The first gear of a small 12 V gear motor sits on the end of a hardened 2.27 mm motor shaft, which ends 3.5 mm above the gearbox floor. It drives a plastic wheel of 51 teeth, module 0.4, profile shift -0.25, whose axis is 13.2 mm away and whose teeth lie 1.4 to 3.3 mm above the floor; the ratio is 3.4, the torque 0.007 N m at 6,830 rpm and 0.040 N m in a stall. A bearing face lies 0.6 mm above the floor, another gear's teeth pass 4.0 mm from the shaft's axis, the rotor floats 0.2 mm each way, and 500,000 pinions are needed a year.

A ratio of 3.4 against 51 teeth gives 15 teeth. Unshifted, so few would be undercut; a shift of +0.25 avoids that and matches the wheel's -0.25, so the centre distance stays 13.2 mm. The tip radius is 3.5 mm, 0.5 clear of the passing gear.

Brass turns and hobs quickly. The blank is turned and reamed from bar, then hobbed on its bore so that the teeth run true to it. The stall load of 0.040 / 0.003 = 13 N is small for teeth of this size.

The 2.25 mm bore is a 0.02 mm press on the shaft, with a countersink at the end that goes on first. The width is 2.6 mm, from 0.9 to 3.5 mm above the floor. That keeps 0.1 mm to the bearing when the rotor floats down, and the pinion overlaps the wheel on both sides.

CAD program (build123d, mm):

```python
"""Motor pinion, drawn upside down: z = 0 is its upper end, 3.5 above the gearbox floor, and z runs down toward the motor."""

import math
from collections import namedtuple
from build123d import *

LEAD_IN = 0.25
Teeth = namedtuple("Teeth", "module count shift")
PRESSURE_ANGLE, BACKLASH = 20, 0.14  # backlash of a mesh, in modules
MESHES = [  # pinion and wheel, from the motor to the output
    (Teeth(0.4, 15, 0.25), Teeth(0.4, 51, -0.25)),
    (Teeth(0.8, 13, 0.25), Teeth(0.8, 19, -0.25)),
    (Teeth(0.5, 16, 0.4), Teeth(0.5, 35, -0.4)),
    (Teeth(0.5, 14, 0.3), Teeth(0.5, 35, -0.3)),
    (Teeth(0.8, 12, 0.25), Teeth(0.8, 22, -0.25)),
]
PINIONS, WHEELS = zip(*MESHES)
MOTOR_PINION_LEVEL = (0.9, 3.5)
ROTOR_SEAT = 2.25


def polar(radius, angle):
    return Vector(radius, 0).rotate(Axis.Z, angle)


def toothed(teeth, level=0):
    """An involute gear with round roots and a tooth on +x."""
    module, count, shift = teeth
    pressure, pitch = math.radians(PRESSURE_ANGLE), module * count / 2
    base, tip, root = pitch * math.cos(pressure), pitch + module * (1 + shift), pitch - module * (1.25 - shift)
    thickness = math.pi / 2 + 2 * shift * math.tan(pressure) - BACKLASH / 2
    start = max(base, root + 0.3 * module)

    def half_tooth(radius):
        roll = math.acos(min(base / radius, 1))
        return math.degrees(thickness / count + math.tan(pressure) - pressure - math.tan(roll) + roll)

    radii = [start + (tip - start) * (k / 4) ** 1.5 for k in range(5)]
    rising = [polar(r, -half_tooth(r)) for r in radii]
    falling = [polar(r, half_tooth(r)) for r in reversed(radii)]
    with BuildLine() as tooth:
        Spline(*rising)
        ThreePointArc(rising[-1], polar(tip, 0), falling[0])
        Spline(*falling)
        ThreePointArc(falling[-1], polar(root, 180 / count), polar(start, 360 / count - half_tooth(start)))
    with BuildSketch(Plane.XY.offset(level)) as gear:
        make_face([edge.rotate(Axis.Z, 360 * k / count) for k in range(count) for edge in tooth.edges()])
    return gear.sketch


width = MOTOR_PINION_LEVEL[1] - MOTOR_PINION_LEVEL[0]
with BuildPart() as pinion:
    extrude(toothed(PINIONS[0]), amount=width)
    with Locations((0, 0, width)):
        CounterSinkHole(ROTOR_SEAT / 2, ROTOR_SEAT / 2 + LEAD_IN, width, 90)

result = pinion.part
```
